Fifty times a year, a robot arm's base needs a housing for its rear socket, a 44-pin high-density D-sub with a 53 x 12.5 mm flange, jack posts 47.04 mm apart and a body 41.2 x 10.6 mm that reaches 4 mm in; it faces backward with its middle 8.5 mm above the bench and takes the push and pull of the plug. The housing sits on the end of a base plate 54 mm wide and 9 mm thick that lies on the bench. Measured from the middle of that plate's rear edge, there are M4 threads 20 mm forward at ±21 mm, a cable tie 6 mm forward whose head reaches 13.7 mm above the bench, and five cables that come out from underneath.

The plug's force should go into the plate and not into the cables, so the box is one solid piece of 6061, milled from plate. Its front 19 mm is left solid and takes two M4 screws, with 2.8 mm under their sunk heads.

Underneath, a step lets the box lie on the plate's 9 mm top. Behind the plate's edge it reaches down to 0.5 mm above the bench, so it never rocks on the bench instead of seating on the plate. It stands 18 mm behind that edge, where the cables rise to the socket. The step ends 0.5 mm behind the plate's edge. Right at the edge it would have no play: at the ±0.2 mm of ISO 2768-m, the 20 mm from edge to screws could differ by 0.4 mm between box and plate, and the 4.5 mm screw holes give only 0.25, so the screws could miss their threads by 0.15 mm.

The hollow is open below, for the cables, and to the rear, where the socket's own flange covers it. It is 41.6 mm wide and reaches 14 mm above the bench, which clears the socket's body by 0.2 mm and the tie's head by 0.3. That leaves side walls of 6.2 mm, enough for the jack posts' M3 threads. The roof is 2 mm. Black anodising finishes it.

The part in build123d (millimetres):

```python
"""Connector box. The middle of the base plate's rear edge is at x = -51, y = 212; +y points backward, and the bench is z = 0."""

from math import ceil, radians, tan
from build123d import *

class SOCKET:
    """The rear socket's sizes."""

    w, h, t, holes, z, pitch = 53, 12.5, 0.8, 47.04, 8.5, 2.29
    shell, back = (39, 8.4, 6), (41.2, 10.6, 4)
    rows = {2: 15, 0: 14, -2: 15}


PITCH = {2: 0.4, 2.5: 0.45, 3: 0.5, 4: 0.7, 5: 0.8, 6: 1.0}
CLEARANCE = {2: 2.2, 2.5: 2.9, 3: 3.4, 4: 4.5, 5: 5.5, 6: 6.6}
COUNTERBORE = {2: 4.3, 2.5: 4.8, 3: 6, 4: 8, 5: 9.5}
DRILL_POINT = 140
EDGE = 0.5  # chamfer round the top
BASE_T = 9
WING_END = 212
STEP_PLAY = 0.5  # between the plate's rear edge and the step's end, so that the screws meet their threads
BOX_X, BOX_FROM, BOX_END, BOX_W, BOX_FOOT, BOX_TOP, BOX_R, BOX_GRIP = -51, 180, 230, 54, 0.5, 16, 2, 2.8
BOX_ROOM_FROM, BOX_ROOM_W, BOX_ROOM_TOP, BOX_ROOM_R = 199, 41.6, 14, 5
BOX_TIE_Y = 206
TIE_HOLES_APART = 24.5
BOX_SCREW_Y = 192
BOX_SCREWS_APART = 42
BOX_TIE_HOLES, BOX_SCREWS = ([(BOX_X + side * apart / 2, y) for side in (-1, 1)] for apart, y in ((TIE_HOLES_APART, BOX_TIE_Y), (BOX_SCREWS_APART, BOX_SCREW_Y)))
DOWN = (Align.CENTER, Align.CENTER, Align.MAX)


def level(z, spots):
    return [Pos(x, y, z) for x, y in spots]


def sink(d, depth, lead=0.0):
    """A flat-bottomed bore, with a lead-in."""
    Cylinder(d / 2, depth, align=DOWN, mode=Mode.SUBTRACT)
    if lead:
        Cone(d / 2, d / 2 + lead, lead, align=DOWN, mode=Mode.SUBTRACT)


def drill_tip(d):
    return d / 2 / tan(radians(DRILL_POINT / 2))


def drilled(d, depth):
    sink(d, depth)
    with Locations((0, 0, -depth)):
        Cone(0, d / 2, drill_tip(d), align=DOWN, mode=Mode.SUBTRACT)


def thread_depth(d, screw_in):
    return ceil(2 * (screw_in + 1.5 * PITCH[d])) / 2


def tapped(d, screw_in):
    """A blind thread for a screw that goes in so far."""
    depth = thread_depth(d, screw_in)
    drilled(d - PITCH[d], depth + 2 * PITCH[d])
    sink(d, depth)


def counterbored(d, depth, through):
    sink(CLEARANCE[d], through)
    sink(COUNTERBORE[d], depth)


def break_edges(piece, *ends, size=EDGE):
    """Chamfers the outline of the top (-1) or bottom (0) face."""
    chamfer([edge for end in ends for edge in piece.faces().sort_by(Axis.Z)[end].outer_wire().edges()], size)


def socket_screw_spots(s):
    return [(side * s.holes / 2, 0) for side in (-1, 1)]


def box_hollow(start, end, width):
    with BuildSketch() as hollow:
        with Locations((BOX_X, (start + end) / 2)):
            RectangleRounded(width, end - start, BOX_ROOM_R)
    return hollow.sketch


def box_step():
    """Where it lies on the base plate."""
    return box_hollow(BOX_FROM - BOX_ROOM_R, WING_END + STEP_PLAY, BOX_W + 2 * BOX_ROOM_R + 2)


def box_room():
    """Open behind, where the socket's flange closes it."""
    return box_hollow(BOX_ROOM_FROM, BOX_END + BOX_ROOM_R + 1, BOX_ROOM_W)


SOCKET_PLACE = Location(Plane((BOX_X, BOX_END, SOCKET.z), (1, 0, 0), (0, 1, 0)))
SOCKET_SCREW_PLACES = [SOCKET_PLACE * Pos(*spot) for spot in socket_screw_spots(SOCKET)]

with BuildPart() as box:
    with BuildSketch(Plane.XY.offset(BOX_FOOT)):
        with Locations((BOX_X, (BOX_FROM + BOX_END) / 2)):
            RectangleRounded(BOX_W, BOX_END - BOX_FROM, BOX_R)
    extrude(amount=BOX_TOP - BOX_FOOT)
    break_edges(box, -1)
    extrude(box_step(), BASE_T, mode=Mode.SUBTRACT)
    extrude(box_room(), BOX_ROOM_TOP, mode=Mode.SUBTRACT)
    with Locations(*level(BOX_TOP, BOX_SCREWS)):
        counterbored(4, BOX_TOP - BASE_T - BOX_GRIP, BOX_TOP - BASE_T)
    with Locations(*SOCKET_SCREW_PLACES):
        tapped(3, 6 - SOCKET.t)

result = box.part
```
